Each end of a servo stator needs one of these, 40,000 a year, to keep needle-wound coils off the iron at 110 °C. Heights count from the stack's end face: twelve teeth, 3.7 mm wide, run out from a 31 mm bore, coils lie on them between radii 17.4 and 24.3 mm and rise to 4.8 mm, and slot liners stand out by 1.5 mm; three radial slots, 1 × 1.3 mm, lie at radius 25.6 mm behind teeth at 0°, 120° and 240°. At the rear end, two 0.7 mm terminal pins per tooth stand 16.45 mm out and 1.25 mm to each side of the tooth's centre line, a board 50 mm across with a 30.4 mm bore rests at 5.5 mm, and the frame's bore is 52.6 mm.

One shape serves both ends, so a single mould makes all 40,000. PPS with 40 % glass holds its shape at 110 °C.

A bar 1.5 mm thick covers each tooth, level with the liners' ends. At the bore a horn 3.7 mm high stops the coil from slipping inward, and has two holes, 2.2 mm deep and 0.69 mm wide, that grip the pins. Behind the coil a guard rises to 5.5 mm, 0.7 mm above the wire, and carries the board.

A ring of 52.2 mm joins the twelve bars. Three pegs, under 1 mm thick, enter the radial slots: shrinkage moves them along the slots, and the part stays centred.

The ring has only 0.2 mm to the frame, too little for a gate mark. A flat at 25.8 mm from the axis gives the gate 0.5 mm. Ring, horns and guards are drafted 1° from the face on the stack, where the mould parts.

The part in FreeCAD (millimetres):

```python
"""End insulator."""

import math
import FreeCAD as App
import Part
from FreeCAD import Vector

TEETH = 12
TOOTH_PITCH = 360 / TEETH
TOOTH_W = 3.7
TOOTH_NECK_R = 17.1
PEG_R = 25.6
PEG_SLOT_W = 1
PEG_L = 1.5
INSULATOR_D, INSULATOR_BORE, INSULATOR_RING_H, INSULATOR_T = 52.2, 50.1, 4.6, 1.5
GUARD_R, GUARD_T, INSULATOR_H = 24.4, 1.2, 5.5  # a guard behind each coil; the rear ones carry the board
GATE_FLAT = 25.8  # a flat on the ring, behind one guard, leaves the gate's vestige 0.5 of room in the frame
HORN_R, HORN_T, HORN_W, HORN_H = 15.6, 1.75, 5.8, 3.7  # keeps a coil out of the bore, and carries its terminals
TERMINAL_R = 16.45
TERMINAL_OFF = 1.25
TERMINAL_HOLE_D = 0.69
TERMINAL_SUNK = 2.2
DRAFT = 1
Z = Vector(0, 0, 1)


def tan(degrees):
    return math.tan(math.radians(degrees))


def turned(x, y, degrees):
    a = math.radians(degrees)
    return x * math.cos(a) - y * math.sin(a), x * math.sin(a) + y * math.cos(a)


def circle_of(radius, count, first=0):
    return [turned(radius, 0, first + k * 360 / count) for k in range(count)]


def outline(corners, z):
    """A closed wire at height z through corners (x, y, radius)."""
    points = [Vector(x, y, z) for x, y, _ in corners]
    spans = []
    for i, p in enumerate(points):
        radius = corners[i][2]
        if not radius:
            spans.append((p, None, p))
            continue
        u = (points[i - 1] - p).normalize()
        v = (points[(i + 1) % len(points)] - p).normalize()
        half = u.getAngle(v) / 2
        setback = radius / math.tan(half)
        middle = p + (u + v).normalize() * (radius / math.sin(half) - radius)
        spans.append((p + u * setback, middle, p + v * setback))
    edges = []
    for i, (start, middle, end) in enumerate(spans):
        if middle is not None:
            edges.append(Part.Arc(start, middle, end).toShape())
        edges.append(Part.LineSegment(end, spans[(i + 1) % len(spans)][0]).toShape())
    return Part.Wire(edges)


def section(points):
    """Half the section of a round piece, through (diameter, z)."""
    corners = [Vector(d / 2, 0, z) for d, z in points]
    return Part.Face(Part.makePolygon(corners + corners[:1]))


def horn_outline(z, rounded):
    """The drafted horn at height z; its flanks slope at 45 degrees."""
    d = z * tan(DRAFT)
    shift = d * tan(22.5)
    side = [
        (HORN_R + d, HORN_W / 2 - d, 0),
        (HORN_R + 0.35 - shift, HORN_W / 2 - d, 0),
        (TOOTH_NECK_R - 0.1 - shift, TOOTH_W / 2 - d, d if rounded else 0),
        (HORN_R + HORN_T - d, TOOTH_W / 2 - d, 0),
    ]
    return outline([(x, -y, r) for x, y, r in side] + side[::-1], z)


def guard_outline(z):
    """The drafted guard at height z."""
    d = z * tan(DRAFT)
    x1, x2 = GUARD_R + d, GUARD_R + GUARD_T - d
    y = (TOOTH_W - 0.2) / 2 - d
    r = 0.3 - d
    return outline([(x1, -y, r), (x2, -y, r), (x2, y, r), (x1, y, r)], z)


PEG_SPOTS = circle_of(PEG_R, 3)
TOOTH_TERMINALS = [(TERMINAL_R, -TERMINAL_OFF), (TERMINAL_R, TERMINAL_OFF)]
TERMINAL_SPOTS = [turned(*spot, k * TOOTH_PITCH) for k in range(TEETH) for spot in TOOTH_TERMINALS]

lean = 2 * INSULATOR_RING_H * tan(DRAFT)
ring = section([
    (INSULATOR_BORE, 0),
    (INSULATOR_D, 0),
    (INSULATOR_D - lean, INSULATOR_RING_H),
    (INSULATOR_BORE + lean, INSULATOR_RING_H),
]).revolve(Vector(0, 0, 0), Z, 360)

low, high = -1, INSULATOR_RING_H + 1
beyond_flat = Part.Face(Part.makePolygon([
    Vector(-10, GATE_FLAT - low * tan(DRAFT), low),
    Vector(-10, GATE_FLAT + 5, low),
    Vector(-10, GATE_FLAT + 5, high),
    Vector(-10, GATE_FLAT - high * tan(DRAFT), high),
    Vector(-10, GATE_FLAT - low * tan(DRAFT), low),
])).extrude(Vector(20, 0, 0))
ring = ring.cut(beyond_flat)

spoke = Part.makeBox(PEG_R - TERMINAL_R, TOOTH_W, INSULATOR_T, Vector(TERMINAL_R, -TOOTH_W / 2, 0))
# above the spoke, the horn's inner corners are conical
horn_foot = Part.makeLoft([horn_outline(0, False), horn_outline(INSULATOR_T, False)], True, True)
horn = Part.makeLoft([horn_outline(INSULATOR_T, True), horn_outline(HORN_H, True)], True, True)
guard = Part.makeLoft([guard_outline(0), guard_outline(INSULATOR_H)], True, True)

pieces = []
for k in range(TEETH):
    for piece in (spoke, horn_foot, horn, guard):
        pieces.append(piece.rotated(Vector(0, 0, 0), Z, k * TOOTH_PITCH))
for x, y in PEG_SPOTS:
    pieces.append(Part.makeCone(PEG_SLOT_W / 2 - 0.1, PEG_SLOT_W / 2 - 0.03, PEG_L, Vector(x, y, -PEG_L)))
insulator = ring.multiFuse(pieces).removeSplitter()

holes = [
    Part.makeCylinder(TERMINAL_HOLE_D / 2, TERMINAL_SUNK, Vector(x, y, HORN_H - TERMINAL_SUNK))
    for x, y in TERMINAL_SPOTS
]
insulator = insulator.cut(Part.makeCompound(holes))

result = insulator
Part.show(result)
```
